A pipette's manifold hangs on a neck, and this part clamps that neck to the handle by hand and lets it go for cleaning. Heights are from the lower end face of a threaded cup fixed in the handle: its outside thread, M18 x 1, runs from 0 up to the handle's foot at 10.5 mm; the neck's flange, 16.4 mm across and 2.5 mm thick, lies under the face on a 14 mm stem and is keyed to the cup; and an ejector collar of 22 mm bore slides round the joint, leaving one side open to the fingers above 3.5 mm at rest and above -3.5 mm while it is held down. The clamping load stays on during 20 minutes of steam at 121 °C, releasing the tips pulls with up to 35 N, the outside is wiped with 70% ethanol, and 5,000 are made a year.

What decides the material is a clamp that stays tight while it is steamed. PP would creep at 121 °C, so I mould the nut in PEI.

A lip 2 mm thick, with a 14.3 mm bore, runs free on the neck's stem and draws the flange up against the cup. Seven turns of the M18 x 1 thread engage. The top ends 0.3 mm below the handle's foot, so tightening always clamps the flange and never jams on the handle.

The outside is at most 21.6 mm, which passes inside the collar's 22 mm bore. Twelve finger flutes run from the bottom chamfer to 3 mm above the cup's face. At rest the collar hides them and the fingers find only a smooth band; held down, it bares them. They are about 0.6 mm deep and leave 1 mm of wall behind the thread. The same flutes hold the nut in the mould while the threaded core unscrews.

The part in CadQuery (millimetres):

```python
"""Coupling nut. z = 0 is the handle's foot, 10.5 mm above the cup's lower end face.
Only NUT_LIP and FOOT are heights from the lower ends of the manifold's tip cones."""

from math import radians, tan
import cadquery as cq

DRAFT = 0.6
SLOPE = tan(radians(DRAFT))
NECK_D = 14
NUT_LIP = 123
FOOT = 136
COUPLING_D = 18
CUP_END = -10.5
NUT_THREAD, NUT_FLUTES = (CUP_END - 1, -3.5), 12
THREAD_CLEAR = COUPLING_D / 2 - 0.6  # what lies behind an inside thread stays within its crests


def peg(d, z0, z1):
    """A drafted round, d across at z0 and narrowing toward z1."""
    height = z1 - z0
    return cq.Solid.makeCone(d / 2, d / 2 - SLOPE * height, height, pnt=cq.Vector(0, 0, z0))


def make_coupling_nut():  # M18 x 1; it stays clear of the handle and clamps the neck's flange on the spring cup
    lip, r, (low, high) = NUT_LIP - FOOT, COUPLING_D / 2, NUT_THREAD
    nut = (
        cq.Workplane("XZ")
        .polyline([
            (NECK_D / 2 + 0.15, lip - 2), (9.8, lip - 2), (10.6, lip - 0.5), (10.8, -0.3),
            (r + 0.25, -0.3), (r + 0.2, high), (r, high), (r, low),
            (THREAD_CLEAR, low), (THREAD_CLEAR - 0.05, lip), (NECK_D / 2 + 0.15, lip),
        ])
        .close()
        .revolve(360, (0, 0, 0), (0, 1, 0))
    )
    # finger flutes, bare while the ejector is held down
    flutes = (
        cq.Workplane("XY")
        .polarArray(11.9, 0, 360, NUT_FLUTES)
        .eachpoint(peg(3.8, lip - 2, -7.5))
    )
    return nut.cut(flutes)


result = make_coupling_nut()
```
